Design the backing of the air panel on the heel of a haptic glove's palm, which also ties that panel to the strip running up the palm from the cuff. Coordinates are from the wrist's axis: x toward the thumb, z toward the fingers. The panel is 22 mm wide and 49 mm long, centred at x −19, z 216.5. Its back is scored with open air channels at 62 kPa, and over its first 8 mm at the wrist end a tube block stands 1.2 mm proud. The strip's head has its corners at (−34, 238), (−33, 253.5), (−11, 262), (9, 257) and (−5, 237), and offers 3 mm rivets at (−27.5, 247) and (−8, 254). It also has 2 mm eyes at (2, 254) and (−29.5, 241.5) for two 1.2 mm laces, which run on through this backing and end on its inner face. The palm flexes in use. Quantity: 100 a year.

Two jobs meet here: sealing the channels and holding the panel. One flat piece does both, cut from silicone sheet, which bonds to a silicone panel and bends with the palm.

It is 1.2 mm thick, so its back lies flush with the tube block. The lower part is 22 mm wide and starts at z 200, where the block ends. It covers the channels to the panel's far edge at z 241 and runs 2 mm on into the head, so the two areas join without a neck.

The upper part follows the strip's head, with its corners rounded to 3 mm. It takes the two rivets through 3.1 mm holes beyond the panel's edge, where they can't pierce a channel.

With the rivet holes alone, 1.2 mm of solid silicone would block both laces. So they pass through 2 mm holes at (2, 254) and (−29.5, 241.5), in line with the strip's eyes. The second hole overlaps the panel's corner by 0.5 mm, but stays 5 mm clear of the nearest channel.

CAD program (FreeCAD, mm):

```python
"""Heel armature, drawn flat: y here is the brief's z, and z here points away from the panel."""

import math

import FreeCAD as App
import Part
from FreeCAD import Vector

TAB_PLAN = [(-34, 238), (-33, 253.5), (-11, 262), (9, 257), (-5, 237)]
TAB_RIVETS = [(-27.5, 247), (-8, 254)]
TAB_EYES, EYE_D = [(2, 254), (-29.5, 241.5)], 2  # for the laces, in line with the strip's eyes
RIVET_HOLE = 3.1
ARMATURE = 1.2
PAD_HEADER = 8
HEEL_PAD, HEEL_AT = (22, 49), (-19, 216.5)


def rounded(points, radius):
    corners = [Vector(x, y, 0) for x, y in points]
    arcs = []
    for i, corner in enumerate(corners):
        back = (corners[i - 1] - corner).normalize()
        ahead = (corners[(i + 1) % len(corners)] - corner).normalize()
        half = back.getAngle(ahead) / 2
        setback = radius / math.tan(half)
        middle = (back + ahead).normalize() * (radius / math.sin(half) - radius)
        arcs.append((corner + back * setback, corner + middle, corner + ahead * setback))
    edges = []
    for i, (start, middle, end) in enumerate(arcs):
        edges.append(Part.Arc(start, middle, end).toShape())
        edges.append(Part.LineSegment(end, arcs[(i + 1) % len(arcs)][0]).toShape())
    return Part.Face(Part.Wire(edges))


def plate(size, corner, at=(0, 0)):
    x, y = size[0] / 2, size[1] / 2
    signs = [(-1, -1), (1, -1), (1, 1), (-1, 1)]
    return rounded([(at[0] + i * x, at[1] + j * y) for i, j in signs], corner)


up = Vector(0, 0, ARMATURE)
pad = plate((HEEL_PAD[0], HEEL_PAD[1] - PAD_HEADER + 2), 0.5, (HEEL_AT[0], HEEL_AT[1] + PAD_HEADER / 2 + 1)).extrude(up)
tab = rounded(TAB_PLAN, 3).extrude(up)

holes = [Part.makeCylinder(EYE_D / 2, ARMATURE + 2, Vector(x, y, -1)) for x, y in TAB_EYES]
holes += [Part.makeCylinder(RIVET_HOLE / 2, ARMATURE + 2, Vector(x, y, -1)) for x, y in TAB_RIVETS]

result = pad.fuse(tab).removeSplitter().cut(holes)
Part.show(result)
```
